- Guides the locking balls of a robot tool changer and closes the front of its cylinder. Datum: mating face z = 0, tool toward +z.
- Body behind: 43 mm recess 5 mm deep, then a 25 mm cylinder, relieved to 25.6 mm down to z −7.6. A 26×1 O-ring in the recess floor seals on the flange's back. Four M2.5×8 screws on a 33 mm circle, from 20° and every 90°; 3 mm dowel 16.5 mm out at 270°.
- Four M5 heads pass at 45° and every 90° on a 44.5 mm circle, and a 6 mm dowel 19 mm out at 90°.
- An 11.96 mm rod slides through, with a 12×1.5 O-ring. The piston must stop at z −6.6.
- Four 7 mm balls at z 6.2, at 55° and every 90°, move from 6.95 to 9.35 mm off the axis. They must not fall out.
- The tool's ring has a 21.4 mm bore; free depth 13 mm. Tools arrive 0.5 mm off line.
- Two 4.015 mm pin shanks, 33 mm circle, −2° and 176°, 803 N sideways each.
- Balls push toward the tool with 1.9 kN. 800 a year.

Rod and balls rub in the cage at every change, so it is stainless 420: turned and milled soft, hardened, then ground in the bore, on the boss and on the flange's rim and faces. The two pin holes are left undersize and jig-ground after hardening, to 4 mm H6 in position zones of 0.01 mm: hardening can shift them by 8 to 16 µm, and only 5 µm is allowed. The 42.97 mm rim centres it in the body.

The boss is 21.2 mm wide and 12 mm high. Its 1.6 mm nose chamfer picks up a tool that arrives off line. Ball holes are 7.1 mm wide where they leave the bore. Over the last 0.9 mm they taper at 14° to 6.65 mm, so a ball stops 9.47 mm off the axis, beyond its working place but still captive. Balls load from inside.

Between the holes, about 100 mm² of steel carries the 1.9 kN, or 19 MPa. The flange is 5 mm thick and holds the pins over its full depth. It is scalloped for the M5 heads and notched for the dowel. A short neck behind it is the piston's stop, and the rod's seal groove lies inside.

CAD program (build123d, mm):

```python
"""Ball cage."""

from math import cos, radians, sin, tan
from build123d import *

EDGE = 0.3  # edge break and lead-in
MOUNT_PCD, MOUNT_ANGLE = 44.5, 45
MASTER_BOLT_CB = 9.5
ROBOT_DOWEL_Y = 19
PILOT_PLAY = 0.03
INNER_PCD = 33  # locating pins, dowels and cage screws
DOWEL_D = 3
DOWEL_PLAY = 0.02
BORE = 25
BORE_LEAD = 0.6
SEAL_GROOVE_W = 2
SEAL_GLAND = 1.25
FLANGE_D, FLANGE_T, CAGE_DOWEL_NOTCH = 43, 5, 6.2
BOSS_D, BOSS_H, NOSE, BOSS_ROOT, CAGE_BORE, NOSE_EDGE = 21.2, 12, 1.6, 0.4, 12, 0.15
CAGE_SPIGOT_Z, CAGE_NECK_D, CAGE_NECK_Z, ROD_SEAL_Z = -6, 17, -6.6, -4
CAGE_SCREW_ANGLE = 20
CAGE_SCREW_CB = 5
CAGE_SCREW_DEPTH = 2.7
CAGE_SCREW_HOLE = 2.7
BALL_ANGLE = 55
BALL_Z = 6.2
BALL_HOLE, MOUTH_D, MOUTH_ANGLE, MOUTH_R = 7.1, 6.6, 14, 9.7  # from this radius outward the hole tapers, and keeps the ball in
PIN_ANGLES = (-2, 176)  # 2 degrees off opposite, so that a tool plate turned half round stops 6 mm short of the face
PIN_D = 4
ROD_PLAY = 0.04
ROD_R = (CAGE_BORE - ROD_PLAY) / 2
BELOW = (Align.CENTER, Align.CENTER, Align.MAX)
ABOVE = (Align.CENTER, Align.CENTER, Align.MIN)


def polar(d, angle):
    return d / 2 * cos(radians(angle)), d / 2 * sin(radians(angle))


def circle_of(d, first, count=4):
    return [polar(d, first + k * 360 / count) for k in range(count)]


MOUNTS = circle_of(MOUNT_PCD, MOUNT_ANGLE)
CAGE_SCREWS = circle_of(INNER_PCD, CAGE_SCREW_ANGLE)
PINS = [polar(INNER_PCD, a) for a in PIN_ANGLES]
DOWEL = (0, -INNER_PCD / 2)
ROBOT_DOWEL = (0, ROBOT_DOWEL_Y)
BALL_ANGLES = [BALL_ANGLE + 90 * k for k in range(4)]


def radial(angle, r, z):
    """A plane that looks outward at this angle."""
    return Plane((*polar(2 * r, angle), z), x_dir=(0, 0, 1), z_dir=(*polar(2, angle), 0))


def half_section(points, *rounds):
    """The sketch of a turned piece, from (radius, z) corners; rounds are (corner, radius)."""
    with BuildSketch(Plane.XZ) as section:
        with BuildLine():
            Polyline(*points, close=True)
        make_face()
        for corner, radius in rounds:
            fillet(section.vertices().sort_by_distance((*corner, 0))[0], radius)
    return section.sketch


flange, spigot, boss, bore, gland = (FLANGE_D - PILOT_PLAY) / 2, BORE / 2, BOSS_D / 2, CAGE_BORE / 2, ROD_R + SEAL_GLAND
section = half_section([
    (bore, BOSS_H - NOSE_EDGE), (bore + NOSE_EDGE, BOSS_H), (boss - NOSE, BOSS_H), (boss, BOSS_H - NOSE), (boss, 0), (flange, 0),
    (flange, EDGE - FLANGE_T), (flange - EDGE, -FLANGE_T), (spigot, -FLANGE_T), (spigot, CAGE_SPIGOT_Z + EDGE), (spigot - EDGE, CAGE_SPIGOT_Z),
    (CAGE_NECK_D / 2, CAGE_SPIGOT_Z), (CAGE_NECK_D / 2, CAGE_NECK_Z), (bore + BORE_LEAD, CAGE_NECK_Z), (bore, CAGE_NECK_Z + BORE_LEAD),
    (bore, ROD_SEAL_Z - SEAL_GROOVE_W / 2), (gland, ROD_SEAL_Z - SEAL_GROOVE_W / 2), (gland, ROD_SEAL_Z + SEAL_GROOVE_W / 2),
    (bore, ROD_SEAL_Z + SEAL_GROOVE_W / 2)], ((boss, 0), BOSS_ROOT))
taper = (BALL_HOLE - MOUTH_D) / 2 / tan(radians(MOUTH_ANGLE))
with BuildPart() as cage:
    revolve(section, Axis.Z)
    with Locations(*[radial(a, MOUTH_R, BALL_Z) for a in BALL_ANGLES]):
        Cylinder(BALL_HOLE / 2, MOUTH_R, align=BELOW, mode=Mode.SUBTRACT)
        Cone(BALL_HOLE / 2, MOUTH_D / 2, taper, align=ABOVE, mode=Mode.SUBTRACT)
    with Locations(*MOUNTS):
        Hole(MASTER_BOLT_CB / 2)
    with Locations(ROBOT_DOWEL):
        Hole(CAGE_DOWEL_NOTCH / 2)
    with Locations(*CAGE_SCREWS):
        CounterBoreHole(CAGE_SCREW_HOLE / 2, CAGE_SCREW_CB / 2, CAGE_SCREW_DEPTH)
    with Locations(*PINS):
        CounterSinkHole(PIN_D / 2, PIN_D / 2 + EDGE, counter_sink_angle=90)
    with Locations(DOWEL):
        CounterSinkHole((DOWEL_D + DOWEL_PLAY) / 2, DOWEL_D / 2 + EDGE, counter_sink_angle=90)

result = cage.part
```
